Below a carriage, 75 long and 46 high, hangs the upright guide of a pipette. From the carriage's front lower right edge, a 12 mm miniature rail, 160 long with M3 holes every 25, runs from 1 to 161 below, centred 14 behind, in line with the carriage's right face and facing left. A bearing block, 25 high, is to be held beneath the rail. When tips are pressed on, 150 N pushes up at 83.5 left of that face, with the slide about 130 down. A lead screw, 14 left of the face and 43 behind the edge, drives the slide and takes the push itself up into the carriage. The slide sweeps back to 49.5 behind the edge. A cover leaves room to 57 behind (open there in the top 7), 27 left and 6 right, and takes M3 screws 5 and 181 below. A 2 mm sensor lead runs backward close under the carriage, 5 left of the face. Above it a button screw on a washer 7 across stands 2.2 down from the carriage, 5.7 left and 49.4 behind. 150 a year.

The screw holds the slide down 14 left of the face, so the upward push makes a moment of 150 × (83.5 − 14) = 10.4 N m that bends the guide sideways. A flat 6 mm plate, 55 wide, has only 990 mm⁴ against it, and the nozzles would swing by millimetres. A rib along the rear edge, 5.5 thick and 26 deep, raises that to about 34,600, or 24,000 in effect, as an angle also bends askew, with stresses near 10 MPa. It fits between the slide and the cover.

The rib butts under the carriage, so the push presses it home, and a lug with one M4 screw draws it up. Four more M4 screws hold the plate to the carriage's side. A notch in the rib's top lets the sensor lead through and clears the washer above it.

The piece is milled from 6061. Rib, rail seat and a 2 mm shoulder for the rail come from one set-up, so the rail stands square to the rib's top once that is drawn up.

The model, in FreeCAD:

```python
"""Z plate. An angle in section. Its rib and the rail's shoulder butt under the Y carriage.

Zero lies on the rail's centre line, in the plane of the carriage's right face and level with the plate's lower end: 14 behind the carriage's front lower right edge and 186 below it. +X points right, +Y backward and +Z up.
"""

import math
import FreeCAD as App
import Part
from FreeCAD import Vector

X, Z = Vector(1, 0, 0), Vector(0, 0, 1)


class Screws:
    """A pattern of screws: where their heads bear, and the way that their shanks point."""

    def __init__(self, norm, d, length, way, points):
        self.norm = norm
        self.d = d
        self.length = length
        self.way = way
        self.points = [Vector(*p) for p in points]


CAP, BUTTON, SUNK, WAFER = "ISO4762", "ISO7380", "ISO10642", "ultra-low-head screw"
CLEARANCE = {2.5: 2.9, 3: 3.4, 4: 4.5, 5: 5.5, 6: 6.6, 8: 9.0}
COUNTERBORE = {2.5: 5.0, 3: 6.5, 4: 8.0, 5: 9.5, 6: 11.0}
COUNTERSINK = {3: 6.8, 4: 9.1, 5: 11.3}
MGN15H_BLOCK = (58.8, 32, 16)
MGN12H_WIDTH, MGN12H_HEIGHT, MGN12H_PITCH = 12, 8, 25
RAIL_SINK = 4.5
ARM_X = -218
ARM_HALF = 37.5
HOOD_T = 1.5  # wall of the sheet cover over the arm that bears the carriage
ARM_LEFT = ARM_X - ARM_HALF
SPINE_X = (ARM_LEFT + HOOD_T, -242)
SLIDE_X, SLIDE_Y, SLIDE_Z = (SPINE_X[1] + MGN15H_BLOCK[2], -192), (197, 272), (450, 496)
Z_PLATE_T = 6
COLUMN_X = (-220, -185)
COLUMN_Y = (193, 255)
COLUMN_Z = (263, 449)
Z_RAIL = (289, 449)
Z_RAIL_Y = 211
Z_RAIL_HOLES = [sum(Z_RAIL) / 2 + (k - 3) * MGN12H_PITCH for k in range(7)]
Z_FOOT_Z = (COLUMN_Z[0] + 1, Z_RAIL[0])
Z_PLATE_Y, Z_SHOULDER = (COLUMN_Y[0] + 5, COLUMN_Y[1] - 2), (4, 2)  # the rail is pushed against the shoulder
RIB_X, RIB_T, RIB_LUG, RIB_ROOT = COLUMN_X[0] + 2, 5.5, 4, 4.5  # the rib takes the moment of tip seating up into the Y carriage
LEAD_NOTCH = (10, 7)
Z_PLATE = Vector(SLIDE_X[1], Z_RAIL_Y, Z_FOOT_Z[0])  # the piece's own zero in the machine
RIB_SCREW = Screws(BUTTON, 4, 12, Z, [(-210, 263, SLIDE_Z[0] - RIB_LUG)])  # tightened first: it draws rib and shoulder up to the carriage, which squares Z
Z_PLATE_SCREWS = Screws(BUTTON, 4, 12, -X, [(SLIDE_X[1] + 3.5, y, z) for y in (206, 263) for z in (458, 478)])
Z_FOOT_SCREWS = Screws(SUNK, 4, 12, -X, [(SLIDE_X[1] + Z_PLATE_T, y, 277) for y in (206, 224)])
Z_RAIL_SCREWS = Screws(CAP, 3, 8, X, [(SLIDE_X[1] - MGN12H_HEIGHT + RAIL_SINK, Z_RAIL_Y, z) for z in Z_RAIL_HOLES])
COLUMN_SCREWS = Screws(BUTTON, 3, 6, -X, [(COLUMN_X[1], y, 269) for y in (210, 238)])
COLUMN_TOP_SCREW = Screws(WAFER, 3, 6, -X, [(COLUMN_X[1], sum(COLUMN_Y) / 2, 445)])  # its head runs inside the arm's cover


def corners(x, points):
    """The edges through (y, z) or (y, z, radius) corners."""
    spots, runs = [Vector(x, p[0], p[1]) for p in points], []
    for k, p in enumerate(points):
        if len(p) < 3:
            runs.append([spots[k]])
            continue
        a, b = (spots[k - 1] - spots[k]).normalize(), (spots[(k + 1) % len(spots)] - spots[k]).normalize()
        half = a.getAngle(b) / 2
        runs.append([spots[k] + a * (p[2] / math.tan(half)), spots[k] + (a + b).normalize() * (p[2] / math.sin(half) - p[2]), spots[k] + b * (p[2] / math.tan(half))])
    edges = []
    for run, after in zip(runs, runs[1:] + runs[:1]):
        if len(run) == 3:
            edges.append(Part.Arc(*run).toShape())
        if (after[0] - run[-1]).Length > 1e-6:
            edges.append(Part.LineSegment(run[-1], after[0]).toShape())
    return edges


def outline(x, points):
    """A polygon whose corners may be rounded."""
    return Part.Face(Part.Wire(corners(x, points)))


def bore(points, way, d, depth):
    return [Part.makeCylinder(d / 2, depth, p, way) for p in points]


def countersink(points, way, across):
    return [Part.makeCone(across / 2, 0, across / 2, p, way) for p in points]


def clear(screws, grip, sunk=0):
    """Clearance holes, countersunk for such heads, or counterbored by so much."""
    holes = bore(screws.points, screws.way, CLEARANCE[screws.d], grip)
    if sunk:
        holes += bore(screws.points, -screws.way, COUNTERBORE[screws.d], sunk)
    if screws.norm == SUNK:
        holes += countersink(screws.points, screws.way, COUNTERSINK[screws.d])
    return holes


def tap(screws, through):
    """Tapped holes: through to so far past the tips."""
    return bore(screws.points, screws.way, screws.d, screws.length + through)


(front, back), face, under = Z_PLATE_Y, SLIDE_X[1], SLIDE_Z[0]
knee, rail = [(back, under - RIB_LUG, RIB_ROOT), (SLIDE_Y[1] - 1, under - RIB_LUG, 1)], Z_RAIL_Y + MGN12H_WIDTH / 2

plate = outline(face, [(front, Z_FOOT_Z[0], 1), (back, Z_FOOT_Z[0], 1), *knee, (SLIDE_Y[1] - 1, SLIDE_Z[1] - 8, 3), (front, SLIDE_Z[1] - 8, 3)])
plate = plate.extrude(X * Z_PLATE_T)
rib = outline(RIB_X, [(back - RIB_T, Z_FOOT_Z[1] + 1), (back, Z_FOOT_Z[1] + 1), *knee, (SLIDE_Y[1] - 1, under), (back - RIB_T, under)])
rib = rib.extrude(X * (face - RIB_X))
shoulder = Part.makeBox(Z_SHOULDER[1], Z_SHOULDER[0], under - Z_FOOT_Z[1] - 1, Vector(face - Z_SHOULDER[1], rail, Z_FOOT_Z[1] + 1))
part = plate.fuse([rib, shoulder]).removeSplitter()

# for the home sensor's lead, and the washer above it
notch = Part.makeBox(LEAD_NOTCH[0], SLIDE_Y[1] - back + RIB_T, LEAD_NOTCH[1], Vector(face - LEAD_NOTCH[0], back - RIB_T, under - LEAD_NOTCH[1]))
part = part.cut(notch)

for holes in (
    clear(Z_PLATE_SCREWS, Z_PLATE_T, Z_PLATE_T),
    clear(Z_FOOT_SCREWS, Z_PLATE_T),
    clear(RIB_SCREW, RIB_LUG),
    tap(Z_RAIL_SCREWS, through=2),
    tap(COLUMN_SCREWS, through=3),
    tap(COLUMN_TOP_SCREW, through=3),
):
    for hole in holes:
        part = part.cut(hole)

result = part.removeSplitter().translated(-Z_PLATE)
Part.show(result)
```
